This part ties one drive wheel and one rear castor to a common pivot, so that both stay on an uneven floor. One per side, 800 a year.

Datum: the middle of the pivot pin; x outward, y forward, z up. The bearing block, castor plate and axle clamp meet it from below, at z = 18.
- Pivot bearing block: 80 by 44 mm top, centred, four M6 threads 60 by 31 mm apart.
- Castor plate: centre (−1, −100), bolts 51.5 by 61.5 mm.
- Axle clamp: 30 by 56 mm top, centre (−23, 200), two M8 screws 38 mm apart along y.
- A 38 mm spring cup with a 45 mm flange hangs at (−36, 250); the spring pushes down with 228 N.
- Rubber buffers stand on top at (−23, 125) and (0, −125).

The wheel, 140 mm across, turns about y = 200, z = −12, and fills everything outside x = −5. A frame wall stands at x = −71. The two frame lugs that hold the pin, 44 mm wide, rise past the plate with their inner faces at x = ±41.4. The wheel pushes up with 1 kN at x = 28. The whole swings 2.3° each way.

The neighbours bolted on from below sit on one level, so a flat plate does the job: 10 mm S355, laser-cut, then drilled and tapped, and zinc-plated. Castor, buffers and axle clamp screw into the plate itself; the bearing block hangs on four screws through it.

The plate is 80 mm wide at pivot and castor. Beside the wheel it narrows to a 33 mm neck whose edge stays 2 mm clear of the wheel. The nose is a 29 mm radius round a 38.5 mm hole for the cup, and passes the frame wall with 6 mm to spare.

Two sections matter. Beside the 32 by 44 mm window, bending is (1,000 × 144 − 228 × 194) / (48 × 10² / 6) = 125 MPa, and twist, 647 N up and down on the two strips, adds about 28. At the neck's root, bending of 78 MPa and torsion of 58 combine to about 127 MPa. Both leave more than half of the 355 MPa yield.

The part in CadQuery (millimetres):

```python
"""Rocker. x and y count from the middle of the pivot pin; z counts from the plate's underside, 18 above it."""

import math
import cadquery as cq

SIDES = (1, -1)  # right, left
CLEAR = {3: 3.4, 4: 4.5, 5: 5.5, 6: 6.6, 8: 9}


def grid(dx, dy, x=0, y=0):
    return [(x + i * dx / 2, y + j * dy / 2) for i in SIDES for j in SIDES]


BODY_W = 500
BODY_R = 80
CORNER_X = BODY_W / 2 - BODY_R
PIVOT_Y = -200
ROCKER_X = 171
ROCKER_T = 10
CASTOR_X = CORNER_X
REAR_CASTOR_Y = -300
CASTOR_BOLTS = (51.5, 61.5)
CLAMP_X = 148
CLAMP_SCREWS = [(0, 19), (0, -19)]
BLOCK_SCREWS = grid(60, 31)
ROCKER_TAIL = REAR_CASTOR_Y - 43
SPRING_X, SPRING_Y, ROCKER_NOSE_R = 135, 50, 29
ROCKER_NOSE = (SPRING_X - ROCKER_X, SPRING_Y - PIVOT_Y)
CUP_D = 38
CUP_PLAY = 0.5
NECK_Y = ROCKER_NOSE[1] - math.sqrt(ROCKER_NOSE_R**2 - (-40 - ROCKER_NOSE[0]) ** 2)  # where the left edge meets the nose
ROCKER_OUTLINE = [(-40, NECK_Y)] + [(x, y - PIVOT_Y) for x, y in ((-40, ROCKER_TAIL), (40, ROCKER_TAIL), (40, -92), (-7, -70), (-7, SPRING_Y))]  # from the middle of the pivot
ROCKER_WINDOW = (0, 68, 32, 44)
BUFFER_ARM = 125
BUFFERS = [(CLAMP_X - ROCKER_X, BUFFER_ARM), (0, -BUFFER_ARM)]

x, y, wide, long = ROCKER_WINDOW
window = (
    cq.Workplane("XY")
    .center(x, y)
    .rect(wide, long)
    .extrude(ROCKER_T)
    .edges("|Z")
    .fillet(10)
)

rocker = (
    cq.Workplane("XY")
    .polyline(ROCKER_OUTLINE)
    .threePointArc((ROCKER_NOSE[0] - ROCKER_NOSE_R, ROCKER_NOSE[1]), ROCKER_OUTLINE[0])
    .close()
    .extrude(ROCKER_T)
    .edges("|Z")
    .filter(lambda e: e.Center().y < ROCKER_NOSE[1] - 1)
    .fillet(8)
    .cut(window)
)

rocker = (
    rocker.faces(">Z")
    .workplane(origin=(0, 0, ROCKER_T))
    .pushPoints([ROCKER_NOSE])
    .hole(CUP_D + CUP_PLAY)
    .pushPoints(grid(*CASTOR_BOLTS, CASTOR_X - ROCKER_X, REAR_CASTOR_Y - PIVOT_Y))
    .hole(8)
    .pushPoints(BUFFERS)
    .hole(6)
    .pushPoints(BLOCK_SCREWS)
    .hole(CLEAR[6])
    .pushPoints([(CLAMP_X - ROCKER_X, y - PIVOT_Y) for _, y in CLAMP_SCREWS])
    .hole(8)
)

result = rocker
```
